The free end of a 16 mm ball screw turns at up to 3000 rpm inside a hollow steel rod of 18 mm bore, which also slides past it at 250 mm/s, and the two must never touch. A guide is needed on the screw's end, which is reduced to 9.95 mm over the last 10.5 mm and has an M5 thread in its face. Air has to pass it as the rod moves, there is only a film of grease, and the year's quantity is 360.

Screw and rod are only 1 mm apart, so the guide has to touch first. At 17.6 mm across it leaves 0.2 mm all round, and the screw's end can't wander far enough to reach the steel.

That gap also passes the air. The rod's bore displaces 64 ml/s at full speed, which moves through 11 mm² at about 6 m/s.

The rim rubs at up to π × 17.6 mm × 50 rev/s = 2.8 m/s, though only lightly and now and then. Acetal stands that with little grease and won't score the bore.

A 10 mm socket, 10 mm deep, centres the guide on the reduced end and stops 0.5 mm short of its shoulder. That leaves a 4 mm floor for one M5 screw to clamp. Both outer edges are chamfered, so the rod slides over it at assembly. It is turned from rod, with socket and outside in one chucking to keep them concentric.

The model, in build123d:

```python
"""Tip guide."""

from build123d import *

LEAD_IN = 0.5
TIP_D = 10
GUIDE_D, GUIDE_L, GUIDE_SOCKET = 17.6, 14, 10
CLEAR = {3: 3.4, 4: 4.5, 5: 5.5, 6: 6.6, 8: 9}
UP = (Align.CENTER, Align.CENTER, Align.MIN)
CUT = Mode.SUBTRACT
CENTRE = ((0, 0),)


def boss(d, z0, z1, at=CENTRE, mode=Mode.ADD):
    with Locations(*[(x, y, z0) for x, y in at]):
        Cylinder(d / 2, z1 - z0, align=UP, mode=mode)


def bore(d, z0, z1, at=CENTRE):
    boss(d, z0, z1, at, CUT)


def lead_in(d, z, way, at=CENTRE):
    """The chamfer at the mouth of a bore that opens upward (way 1) or downward (-1) at height z."""
    with Locations(*[Pos(x, y, z) * Rot(90 + 90 * way, 0, 0) for x, y in at]):
        Cone(d / 2 + LEAD_IN, d / 2, LEAD_IN, align=UP, mode=CUT)


def turned(*corners, mode=Mode.ADD):
    """Revolves an outline of (diameter, z) corners about z."""
    with BuildSketch(Plane.XZ, mode=Mode.PRIVATE) as half:
        Polygon(*[(d / 2, z) for d, z in corners], align=None)
    revolve(half.sketch, Axis.Z, mode=mode)


with BuildPart() as guide:
    turned((0, 0), (GUIDE_D - 1, 0), (GUIDE_D, 0.5), (GUIDE_D, GUIDE_L - 1), (GUIDE_D - 2, GUIDE_L), (0, GUIDE_L))
    bore(TIP_D, 0, GUIDE_SOCKET)
    lead_in(TIP_D, 0, -1)
    bore(CLEAR[5], 0, GUIDE_L)

result = guide.part
```
